This housing holds the motor of a 50 mm square rotary module and carries its output bearing. Measured from its rear face, a 45 mm plate enters 2 mm, a stator 36 mm across must stop at 12.5 with its winding end, 33 mm across and 23 inside, reaching 2.5 further, a rotor bearing 18 mm across rests its 19.5 mm flange at 14.3, and a 19 mm seal lies from 17.8 to 20.8; the stator's lead nose, 5.3 wide, points up. At 25.5 the bearing's nose seats with a 38 mm spigot 4.5 long, held by eight M2 x 20 screws on a 44 mm circle that reach 8 past this face at 1.5 kN each, while customers' M3 screws with 5.5 mm heads use the front corners on a 58 mm circle; the nose brings 93 N·m of tilt at rest, indoors, and 800 housings are needed a year.

Four more M2 heads, 2 mm high, stand on the nose's face on the same 44 mm circle, and eight on the end of its spigot on a 28.5 mm circle. The plate is held by four M2 screws on a 40.5 mm circle, which reach 5 past its seat, and a 2 mm dowel. A rear housing closes on the rear face with two M3 screws on a 50 mm circle, which reach 6.5 in, and a 2 mm dowel. On top, a cover takes two M2.5 screws 18.3 from the rear face and 12.5 to each side of the middle, the 230 V motor's earth screw, also M2.5, sits in the middle at 15, and the motor's leads turn aside and run to the rear. Two of the front corners also take the customer's 4 mm locating pins, 5 deep.

The outside is simple and the inside is all fits, so the housing is gravity die cast in A356 and its seats are bored. The four corner reliefs, up to 8 mm deep with R4 inside and 1° draft, stay as cast; they give the M3 heads room behind lugs 10 mm long. At the lugs, though, the cast R4 alone would clear a 5.5 mm head by only 0.17 mm, which is less than a casting holds. So a spot-face 6 mm across is cut from the rear, 0.5 mm into each lug's back. It gives the head 0.25 mm all round and a flat seat, and leaves 9.5 mm of lug under it.

A shoulder 0.8 wide stops the stator. The bearing's flange rests on a boss 21.5 across that stands inside the groove for the winding end, so both share the same length. A slot from the top takes the lead nose and fixes the stator's angle.

The heads of the M2 x 20 screws sit 13.5 from the rear face, which leaves 12 mm of metal under them. Each presses with 1,500 N / 7.5 mm² = 200 MPa, so the casting needs its T6 temper. The spigot's recess is 4.7 deep, so the nose closes on its face and not on its end.

The part in FreeCAD (millimetres):

```python
"""Actuator housing, built along z from its rear face, with y up.

A name that ends in _X is a station from the module's rear end, which lies REAR_L behind that face.
"""

import math

import FreeCAD as App
import Part
from FreeCAD import Vector

SIDE = 50
CORNER_D = 66
LENGTH = 70.5
REAR_L = 32
NOSE_L = 13
FRONT_LUG = 10
RELIEF, RELIEF_R = 8, 4
CAST_DRAFT = 1  # in the cast corner reliefs
CAST_STOCK, CAST_EDGE_R = 1.1, 5  # the milled flats cut through these cast rounds
BREAK = 0.3
LEAD = 0.4
FRONT_X = LENGTH - NOSE_L
HOUSING_L = FRONT_X - REAR_L
PITCH = {2: 0.4, 2.5: 0.45, 3: 0.5, 4: 0.7, 5: 0.5, 9: 0.5}
CLEAR = {2: 2.2, 2.5: 2.7, 3: 3.2}
POINT = 140  # drill point
DOWEL_D, DOWEL_L = 2, 8  # ISO 2338 m6, in H7 holes
CORNER_PCD, CORNER_HOLE = 58, 3.4
SPOT_D, SPOT_DEPTH = 6, 0.5  # spot-faces for M3 heads, in the cast backs of the front lugs
LOCATOR_D, LOCATOR_DEPTH, LOCATOR_ANGLES = 4, 5, (135, 315)  # H7, in two front lugs
SPIGOT_D, SPIGOT_L, SPIGOT_GAP = 38, 4.5, 0.2  # of the nose; the gap stays free at the spigot's end
RING_PCD = 44
RING_ANGLES = [quarter + side for quarter in range(0, 360, 90) for side in (-15, 15)]  # screws from the housing
TIE_ANGLES = range(0, 360, 90)  # screws that keep the bearing whole off the housing
LONG_SCREW_L = 20
PLATE_SCREW_L = 10
SCREW_L = 8
HEAD_ROOM = 4.2  # counterbore for M2
RING_SCREW_X = FRONT_X + SCREW_L - LONG_SCREW_L
QUENCH_R = 0.5  # root radius of the nose's spigot; the recess's mouth is chamfered to clear it
HEAD_GROOVE_D, HEAD_GROOVE_BORE, HEAD_GROOVE_DEPTH = 36, 23, 2.2  # for the screw heads on the spigot's end
STATOR_D = 36
STACK_L = 7
STACK_X = 37.5
WINDING_ROOM_D, WINDING_ROOM_L, BEARING_BOSS_D = 34.4, 3.3, 21.5
BEARING_D = 18
BEARING_FLANGE_T = 0.8
FRONT_BEARING_X = 45.5
SHAFT_SEAL_D = 19
SHAFT_SEAL_W = 3
LEAD_SLOT_W = 5.4
LEAD_SLOT_L = 9.5
PLATE_D, PLATE_RIM_T, PLATE_SUNK = 45, 5, 2
PLATE_PCD = 40.5
PLATE_ANGLES = (45, 145, 225, 315)
PLATE_DOWEL_ANGLE = 210
JOIN_PCD, JOIN_ANGLES, JOIN_DOWEL_ANGLE = 50, (60, 240), 330  # the dowel blocks a housing that is turned round
JOIN_M = 3
JOIN_GRIP = 6.5
WAY_R = 2.5
TRENCH_Y = 7.5
TRENCH_W = 5.6
BED_DEPTH = 3
TRENCH_FAR = TRENCH_Y + TRENCH_W / 2
TONGUE_T = 3
COVER_SCREW_X = 50.3
COVER_SCREW_Y = 12.5
COVER_SINK_D, COVER_HEAD_D = 5.5, 4.7  # ISO 14581 M2.5
COVER_SCREW_L = 8
HEAD_SUNK = (COVER_SINK_D - COVER_HEAD_D) / 2
EARTH_X = 47
EARTH_SCREW_L = 5
LUG_T = 0.4


def polar(diameter, angles):
    return [(diameter / 2 * math.cos(math.radians(a)), diameter / 2 * math.sin(math.radians(a))) for a in angles]


def evenly(count, start=0):
    return [start + 360 * k / count for k in range(count)]


def at(points, z):
    return [Vector(x, y, z) for x, y in points]


CORNER_HOLES = polar(CORNER_PCD, evenly(4, 45))
RING_HOLES = polar(RING_PCD, RING_ANGLES)
TIE_HOLES = polar(RING_PCD, TIE_ANGLES)
PLATE_HOLES = polar(PLATE_PCD, PLATE_ANGLES)
PLATE_DOWEL = polar(PLATE_PCD, [PLATE_DOWEL_ANGLE])
JOIN_HOLES = polar(JOIN_PCD, JOIN_ANGLES)
JOIN_DOWEL = polar(JOIN_PCD, [JOIN_DOWEL_ANGLE])
COVER_HOLES = [(COVER_SCREW_X, -COVER_SCREW_Y), (COVER_SCREW_X, COVER_SCREW_Y)]
JOIN_THREAD = JOIN_GRIP + 1
PLATE_THREAD = PLATE_SCREW_L - PLATE_RIM_T + 0.8
COVER_THREAD = COVER_SCREW_L + HEAD_SUNK - TONGUE_T + 0.9
EARTH_THREAD = EARTH_SCREW_L - LUG_T + 0.7


def drill_depth(size, thread):
    """Full-diameter depth of the core hole under a blind thread."""
    return thread + 2 * PITCH[size]


def turned(points):
    """A turned piece, from its half section through (radius, z) points."""
    corners = [Vector(r, 0, z) for r, z in points]
    section = Part.Face(Part.makePolygon(corners + corners[:1]))
    return section.revolve(Vector(0, 0, 0), Vector(0, 0, 1), 360)


def rounded_outline(corners):
    """A closed wire with right-angled corners, each given as (point, radius)."""
    arcs = []
    for k, (corner, radius) in enumerate(corners):
        before = (corners[k - 1][0] - corner).normalize()
        after = (corners[(k + 1) % len(corners)][0] - corner).normalize()
        middle = corner + (before + after) * (radius * (1 - math.sqrt(0.5)))
        arcs.append((corner + before * radius, middle, corner + after * radius))
    edges = []
    for k, (start, middle, end) in enumerate(arcs):
        edges.append(Part.LineSegment(arcs[k - 1][2], start).toShape())
        edges.append(Part.Arc(start, middle, end).toShape())
    return Part.Wire(edges)


def drill_end(diameter, depth):
    """The half section of a drilled hole's end, from z = 0 down."""
    tip = diameter / 2 / math.tan(math.radians(POINT / 2))
    return [(diameter / 2, -depth), (0, -depth - tip)]


def tapping(size, thread):
    """A blind tapped hole, from z = 0 down."""
    core = size - PITCH[size]
    return turned([(0, 0), (size / 2, 0), (size / 2, -thread), (core / 2, -thread),
                   *drill_end(core, drill_depth(size, thread))])


def reaming(diameter, depth):
    """A blind reamed hole with its lead-in, from z = 0 down."""
    core = diameter - 0.2
    return turned([(0, 0), (diameter / 2 + BREAK, 0), (diameter / 2, -BREAK), (diameter / 2, -depth),
                   (core / 2, -depth), *drill_end(core, depth + 0.6)])


def from_rear(points, z=0):
    """Places for holes that go in along +z."""
    return [App.Placement(Vector(x, y, z), App.Rotation(Vector(1, 0, 0), 180)) for x, y in points]


def from_top(points, rear_x):
    """Places for holes in a housing's top face, given along and across the module."""
    return [App.Placement(Vector(y, SIDE / 2, x - rear_x), App.Rotation(Vector(1, 0, 0), -90)) for x, y in points]


def placed(shape, places):
    return [shape.transformed(place.toMatrix()) for place in places]


def waist_outline(z, draft):
    """The cast section between the lugs: a square less four corner reliefs."""
    wall = SIDE / 2 - RELIEF + draft
    outer = SIDE / 2 + CAST_STOCK + draft
    corners = []
    for c, s in ((1, 0), (0, 1), (-1, 0), (0, -1)):
        for x, y, radius in ((outer, wall, CAST_EDGE_R), (wall, wall, RELIEF_R), (wall, outer, CAST_EDGE_R)):
            corners.append((Vector(c * x - s * y, s * x + c * y, z), radius))
    return rounded_outline(corners)


STACK_SEAT_Z = STACK_X + STACK_L - REAR_L
BOSS_Z = FRONT_BEARING_X + BEARING_FLANGE_T - REAR_L
WINDING_END_Z = STACK_SEAT_Z + WINDING_ROOM_L
SPIGOT_Z = HOUSING_L - SPIGOT_L - SPIGOT_GAP
HEAD_GROOVE_Z = SPIGOT_Z - HEAD_GROOVE_DEPTH
SEAL_Z = SPIGOT_Z - SHAFT_SEAL_W
MOTOR_BORES = [
    (PLATE_D / 2 + BREAK, 0), (PLATE_D / 2, BREAK), (PLATE_D / 2, PLATE_SUNK),
    (STATOR_D / 2 + LEAD, PLATE_SUNK), (STATOR_D / 2, PLATE_SUNK + LEAD),
    (STATOR_D / 2, STACK_SEAT_Z), (WINDING_ROOM_D / 2, STACK_SEAT_Z),
    (WINDING_ROOM_D / 2, WINDING_END_Z), (BEARING_BOSS_D / 2, WINDING_END_Z), (BEARING_BOSS_D / 2, BOSS_Z),
    (BEARING_D / 2 + BREAK, BOSS_Z), (BEARING_D / 2, BOSS_Z + BREAK)]
GEAR_BORES = [
    (SPIGOT_D / 2 + QUENCH_R, HOUSING_L), (SPIGOT_D / 2, HOUSING_L - QUENCH_R), (SPIGOT_D / 2, SPIGOT_Z),
    (HEAD_GROOVE_D / 2, SPIGOT_Z), (HEAD_GROOVE_D / 2, HEAD_GROOVE_Z),
    (HEAD_GROOVE_BORE / 2, HEAD_GROOVE_Z), (HEAD_GROOVE_BORE / 2, SPIGOT_Z),
    (SHAFT_SEAL_D / 2 + LEAD, SPIGOT_Z), (SHAFT_SEAL_D / 2, SPIGOT_Z - LEAD),
    (SHAFT_SEAL_D / 2, SEAL_Z), (BEARING_D / 2, SEAL_Z)]
LEAD_SLOT_DEPTH = (SIDE - STATOR_D) / 2 + 1
WAIST_L = HOUSING_L - FRONT_LUG
WAIST_TAPER = WAIST_L * math.tan(math.radians(CAST_DRAFT))
TIE_HEAD_DEPTH = 2.4

# The waist as cast, with its flats milled
waist = Part.makeLoft([waist_outline(0, 0), waist_outline(WAIST_L, WAIST_TAPER)], True, True)
waist = waist.common(Part.makeBox(SIDE, SIDE, HOUSING_L, Vector(-SIDE / 2, -SIDE / 2, 0)))

lugs = Part.makeBox(SIDE, SIDE, FRONT_LUG, Vector(-SIDE / 2, -SIDE / 2, WAIST_L))
lugs = lugs.common(Part.makeCylinder(CORNER_D / 2, FRONT_LUG, Vector(0, 0, WAIST_L)))
lugs = lugs.makeChamfer(BREAK, [e for e in lugs.Edges if e.CenterOfMass.z > HOUSING_L - 0.01])
housing = waist.fuse(lugs).removeSplitter()

# Seats for plate, stator, bearing, seal and nose; grooves for the winding and the screw heads on the spigot's end
housing = housing.cut(turned([(0, 0), *MOTOR_BORES, *GEAR_BORES[::-1], (0, HOUSING_L)]))

# Front lugs
housing = housing.cut([Part.makeCylinder(CORNER_HOLE / 2, FRONT_LUG, p) for p in at(CORNER_HOLES, WAIST_L)])
# on its way the cutter trims the cast corner beside the head
housing = housing.cut([Part.makeCylinder(SPOT_D / 2, WAIST_L + SPOT_DEPTH, p) for p in at(CORNER_HOLES, 0)])
locator = reaming(LOCATOR_D, LOCATOR_DEPTH)
housing = housing.cut([locator.translated(p) for p in at(polar(CORNER_PCD, LOCATOR_ANGLES), HOUSING_L)])

# Screws of the nose
housing = housing.cut([Part.makeCylinder(HEAD_ROOM / 2, RING_SCREW_X - REAR_L, p) for p in at(RING_HOLES, 0)])
housing = housing.cut([Part.makeCylinder(CLEAR[2] / 2, HOUSING_L + 1, p) for p in at(RING_HOLES, 0)])
housing = housing.cut([Part.makeCylinder(HEAD_ROOM / 2, TIE_HEAD_DEPTH, p)
                       for p in at(TIE_HOLES, HOUSING_L - TIE_HEAD_DEPTH)])

# Threads and dowel holes for the plate and the rear housing
for screws, size, depth, dowel, z in ((PLATE_HOLES, 2, PLATE_THREAD, PLATE_DOWEL, PLATE_SUNK),
                                      (JOIN_HOLES, JOIN_M, JOIN_THREAD, JOIN_DOWEL, 0)):
    housing = housing.cut(placed(tapping(size, depth), from_rear(screws, z)))
    housing = housing.cut(placed(reaming(DOWEL_D, DOWEL_L / 2), from_rear(dowel, z)))

# Under the cover: the slot that clocks the stator, the bed of its leads, earth thread and screw threads
top = SIDE / 2
slot_r = LEAD_SLOT_W / 2
bend_z = LEAD_SLOT_L - slot_r
way_start = -2 * WAY_R
slot_sides = Part.makePolygon([Vector(slot_r, top, bend_z), Vector(slot_r, top, way_start),
                               Vector(-slot_r, top, way_start), Vector(-slot_r, top, bend_z)])
slot_end = Part.Arc(Vector(-slot_r, top, bend_z), Vector(0, top, LEAD_SLOT_L), Vector(slot_r, top, bend_z)).toShape()
lead_slot = Part.Face(Part.Wire(slot_sides.Edges + [slot_end])).extrude(Vector(0, -LEAD_SLOT_DEPTH, 0))
bed_outline = rounded_outline([(Vector(x, top, z), slot_r) for x, z in (
    (-slot_r, way_start), (TRENCH_FAR, way_start), (TRENCH_FAR, LEAD_SLOT_L), (-slot_r, LEAD_SLOT_L))])
lead_bed = Part.Face(bed_outline).extrude(Vector(0, -BED_DEPTH, 0))
housing = housing.cut(lead_slot.fuse(lead_bed).removeSplitter())
housing = housing.cut(placed(tapping(2.5, EARTH_THREAD), from_top([(EARTH_X, 0)], REAR_L)))
housing = housing.cut(placed(tapping(2.5, COVER_THREAD), from_top(COVER_HOLES, REAR_L)))

result = housing
Part.show(result)
```
